Background: a floor scrubber sucks dirty water into a tank under vacuum. A hinged plastic lid closes the tank's large opening, and this seal lies between them.

- Tank opening: 284 × 288, corner radius 44. Its rim is rounded, and the flat seat begins 6 further out. The seat may warp by 2 mm either way under vacuum.
- Lid: flat brim, 328 wide and 350 long, centred 11 nearer the hinges than the opening. It runs round a hollow about 300 × 294, centred 4 further from the hinges than the opening. The hollow's edge is rounded, and the flat begins 4 further out.
- With no vacuum the brim rests 9 mm above the seat. The hinges then let it sink evenly by up to 3 mm.
- Full vacuum: 10 kPa.
- The seal stays on the lid when that is opened, many times a week.
- Dirty water, lint, detergent. One per machine, 400 a year.

The seal has to follow a moulded seat that moves, so it is soft foam, and as thick as the gap: 9 mm. The foam must be closed-cell, since open cells let air through and soak up dirty water. Resting on it, the lid closes under its own weight, and the vacuum does the rest.

The frame is 326 × 326 outside and 300 × 302 inside, about 13 mm wide. Its inner edge lies 7 to 8 mm outside the 284 × 288 opening, just on the flat of the seat; outside it ends within the brim. At the sides and at the end away from the hinges, its inner 4 mm lie under the rounding of the lid's hollow; squeezed by 3 mm, the foam bears on that too. Corner radii of 48 and 42 keep the width nearly even all round.

Ten kilopascals on the 0.089 m² within the frame pull with 890 N. On 15,200 mm² of foam that is about 0.06 MPa, so a soft grade is needed that gives about 3 mm at this pressure. That exceeds the 2 mm of warp. The grade has to be proved on a real tank.

One piece, die-cut from sheet, has no joints to leak. The sheet has a self-adhesive back, which holds the seal to the lid's brim.

The part in CadQuery (millimetres):

```python
"""Lid gasket. z = 0 lies on the tank's seat, y runs toward the hinges, and the opening's centre is at (0, -6)."""

import cadquery as cq

THROAT = (0, -6, 284, 288, 44)
LID_GASKET = 9
GASKET_OUTSIDE, GASKET_INSIDE = (*THROAT[:2], 326, 326, 48), (*THROAT[:2], 300, 302, 42)


def pad(u, v, width, height, radius, thickness):
    """A plate with rounded corners about (u, v), from z = 0 up."""
    return (
        cq.Workplane("XY", origin=(u, v, 0))
        .rect(width, height)
        .extrude(thickness)
        .edges("|Z")
        .fillet(radius)
    )


result = pad(*GASKET_OUTSIDE, LID_GASKET).cut(pad(*GASKET_INSIDE, LID_GASKET))
```
